A 19 kg sheet of laminated glass, 8 mm thick, stands upright in the deck of a moving robot, and this part keeps it off the metal. The glass's lower edge is straight for about 690 mm. It goes down through a slot 14.7 mm wide in a 7.9 mm steel plate, into an aluminium rail screwed underneath, with a groove 13.2 mm wide and 10 deep.

A thin deck sheet lies on the plate and its slit is 12 mm wide. The part comes up from below together with the rail, and the glass must be able to slide down into it. Cleaner may reach it. 200 a year.

A U-shaped profile covers the glass's edge and both faces in one piece. EPDM stands up to water and cleaner, and a profile cut to 697 mm needs no mould of our own.

Floor and sides are 2.5 mm thick. The outside fills the 13.2 mm groove, and the inside is 8.2 mm, so the 8 mm glass slides in with 0.2 to spare. The weight is no trouble: 188 N on 690 x 8 mm is 0.03 MPa.

The sides rise 15.2 mm above the floor, right through the steel plate, and stop 0.2 mm below the deck sheet. Along the liner, the glass's two faces therefore never meet the slot's steel. With 0.75 mm free on each side the profile passes the slot from below, and 1 mm chamfers on its upper edges lead both it and the glass in.

CAD program (OpenSCAD, mm):

```openscad
// Glass liner.

$fn = 96;

T_DECK = 1.9;
T_PLATE = 7.94;
FIT = 0.2; // gap between pieces that lie in each other
DECK_Z = 325;
FOOT_TOP = DECK_Z - T_DECK;
FOOT_Z = FOOT_TOP - T_PLATE;
CHANNEL_END = 378;
CHANNEL_GROOVE = 10;
LINER_T = 2.5; // the rubber that the glass stands on and between
LEAD_IN = 0.5;
COLUMN_X = -387;
GLASS_U = 70;
GLASS_T = 3;
GLASS_PLAY = 2; // between the glass's edge and any steel
PANEL_T = 2;
LAMINATE = 2 * GLASS_T + PANEL_T; // all three layers stand in the deck
GLASS_LOW = FOOT_Z - CHANNEL_GROOVE + LINER_T; // the liner's floor alone sets the glass's height
LINER_W = LAMINATE + FIT + 2 * LINER_T;
SLIT_X = COLUMN_X + GLASS_U - GLASS_PLAY;

high = FOOT_TOP - FIT - GLASS_LOW;

module section() {
    outer = LINER_W / 2;
    inner = (LAMINATE + FIT) / 2;
    c = 2 * LEAD_IN;
    polygon([
        [-outer, -LINER_T],
        [outer, -LINER_T],
        [outer, high - c],
        [outer - c, high],
        [inner + c, high],
        [inner, high - c],
        [inner, 0],
        [-inner, 0],
        [-inner, high - c],
        [-inner - c, high],
        [-outer + c, high],
        [-outer, high - c]
    ]);
}

module liner() {
    rotate([90, 0, 90])
        linear_extrude(height = CHANNEL_END - SLIT_X)
            section();
}

liner();
```
